An operator's keypad sits on the outside of the rover. Design its housing; we make one a year.

Datum: the centre of the flat metal base that closes the back, y up, depth outward. The base is 162 mm high. It is fixed to the rover by M4 cap screws 122 mm apart across, whose 7 mm heads must stay in reach beside the housing. M3 screws come through the base at x ±49.5, y ±74.5, reaching 5 mm in.

The circuit board is 96 x 138 x 2 mm, its front face 36 mm out. It has M3 holes at x ±38, y 26 and 65, and at x ±18.5, y -41.5. On it are:

- eight 16 mm buttons, up to 53.5 out before they narrow: x ±37 at y 3; x 0 and ±37 at y -27 and -56
- four 4 mm lamps: x -15, y 10, 3, -4, -11
- a 64 x 17 display at y 56

An M12 panel socket for the cable faces down. Expect hard thumb presses, sun and dust.

One housing with thirteen openings for the board's parts, inner posts and a side socket would need a costly mould, so it is printed from PA12 powder. That needs no tooling and no supports, and the nylon is tough. Bare PA12 turns brittle in the sun, though, so the outside gets a UV-resistant paint, with the holes masked.

The box is 112 x 162 x 52 mm with 3 mm walls. Its width leaves the base's M4 heads free. The face lies 1.5 mm below the buttons' shoulders, and each button has 0.25 mm of play all round in its 16.5 mm hole.

Six 7.5 mm posts run from the face back to the board and set its depth. Four are drilled through and countersunk in front for long M3 screws; nuts behind the board pull it up. The two lower posts take tapping screws in 2.3 mm holes.

Four corner posts have 4 mm holes, 7 deep, for brass inserts, so the base can come off repeatedly without stripping nylon. The socket's 12.4 mm hole is in the lower wall, where the cable hangs down.

The printed case alone would not keep dust out: it leaves gaps of 0.25 mm round the buttons and lamps, and of 0.5 mm round the display. Before the board goes in, the back of the face is therefore lined with 2 mm self-adhesive closed-cell foam, cut out round the posts. Its holes are 1.5 mm smaller than the parts that pass through, so that it still closes round a display that sits 0.5 mm off centre. Once the board is in, the base is bedded on a thin bead of neutral-cure silicone, which does not corrode the board, along the case's rim, and is wiped with grease first, so that it still comes off.

The model, in FreeCAD:

```python
"""Keypad case."""

import FreeCAD as App
import Part
from FreeCAD import Vector

CLEAR = {3: 3.4, 4: 4.5, 5: 5.5, 6: 6.6, 8: 9}
PLUG_HOLE = 12.4
BOARD_T = 2
KEYPAD_W = 112
KEYPAD_H = 162
KEYPAD_D = 52
KEYPAD_BOARD_Z = 34
UP = Vector(0, 0, 1)
DOWN = Vector(0, 0, -1)
BOTH = (-1, 1)


def corners(x, y, z):
    return [Vector(i * x, j * y, z) for i in BOTH for j in BOTH]


def rounded_box(x, y, z, r, centre=Vector(0, 0, 0)):
    """A box with rounded upright edges, standing on the centre of its base."""
    box = Part.makeBox(x, y, z, centre - Vector(x / 2, y / 2, 0))
    upright = [e for e in box.Edges if abs(e.tangentAt(e.FirstParameter).z) > 0.9]
    return box.makeFillet(r, upright)


def holes(places, d, depth, way=DOWN):
    """Cutters that start at the places and go the given way into the part."""
    return [Part.makeCylinder(d / 2, depth, p, way) for p in places]


def countersunk(places, d, depth):
    head = 1.12 * d
    radius = CLEAR[d] / 2
    sinks = [Part.makeCone(head, radius, head - radius, p, DOWN) for p in places]
    return holes(places, CLEAR[d], depth) + sinks


def spread(count, pitch):
    return [(k - (count - 1) / 2) * pitch for k in range(count)]


KEYS = [(x, y) for y in (3, -27, -56) for x in spread(3, 37) if x or y < 0]
KEY_LAMPS = [(-15, y) for y in (10, 3, -4, -11)]
DISPLAY_Y, DISPLAY_SIZE = 56, (64, 17)
KEYPAD_WALL = 3
KEYPAD_POSTS = corners(KEYPAD_W / 2 - 6.5, KEYPAD_H / 2 - 6.5, 0)
CARD_SCREWS = [Vector(i * 18.5, -41.5, KEYPAD_BOARD_Z) for i in BOTH]
FACE_SCREWS = [Vector(i * 38, y, KEYPAD_D) for i in BOTH for y in (65, 26)]    # round the display, through the board
KEYPAD_PLUG = Vector(26, -KEYPAD_H / 2, 14)


def make_keypad_case():
    """Painted outside against the sun. Against dust, the back of its face is lined with foam of 2, and the base is bedded on silicone."""
    face, top = KEYPAD_D - KEYPAD_WALL, KEYPAD_BOARD_Z + BOARD_T

    part = rounded_box(KEYPAD_W, KEYPAD_H, KEYPAD_D, 3)
    part = part.makeChamfer(1, [e for e in part.Edges if e.CenterOfMass.z > KEYPAD_D - 0.01])

    inner_w, inner_h = KEYPAD_W - 2 * KEYPAD_WALL, KEYPAD_H - 2 * KEYPAD_WALL
    cavity = Part.makeBox(inner_w, inner_h, face, Vector(-inner_w / 2, -inner_h / 2, 0))
    cavity = cavity.cut([rounded_box(8, 8, face, 2, p) for p in KEYPAD_POSTS])
    part = part.cut(cavity)

    bosses = [Part.makeCylinder(3.75, face - top, Vector(p.x, p.y, top)) for p in CARD_SCREWS + FACE_SCREWS]
    part = part.fuse(bosses).removeSplitter()

    cutters = holes([p + Vector(0, 0, BOARD_T) for p in CARD_SCREWS], 2.3, 11, UP)
    cutters += countersunk(FACE_SCREWS, 3, KEYPAD_D - top)
    cutters += holes(KEYPAD_POSTS, 4, 7, UP)    # for heat-set inserts
    cutters += holes([Vector(x, y, KEYPAD_D) for x, y in KEYS], 16.5, KEYPAD_WALL)
    cutters += holes([Vector(x, y, KEYPAD_D) for x, y in KEY_LAMPS], 4.5, KEYPAD_WALL)
    window_w, window_h = DISPLAY_SIZE[0] + 1, DISPLAY_SIZE[1] + 1
    cutters.append(Part.makeBox(window_w, window_h, 2 * KEYPAD_WALL,
                                Vector(-window_w / 2, DISPLAY_Y - window_h / 2, face)))
    cutters += holes([KEYPAD_PLUG], PLUG_HOLE, KEYPAD_WALL, Vector(0, 1, 0))
    return part.cut(cutters).removeSplitter()


result = make_keypad_case()
Part.show(result)
```
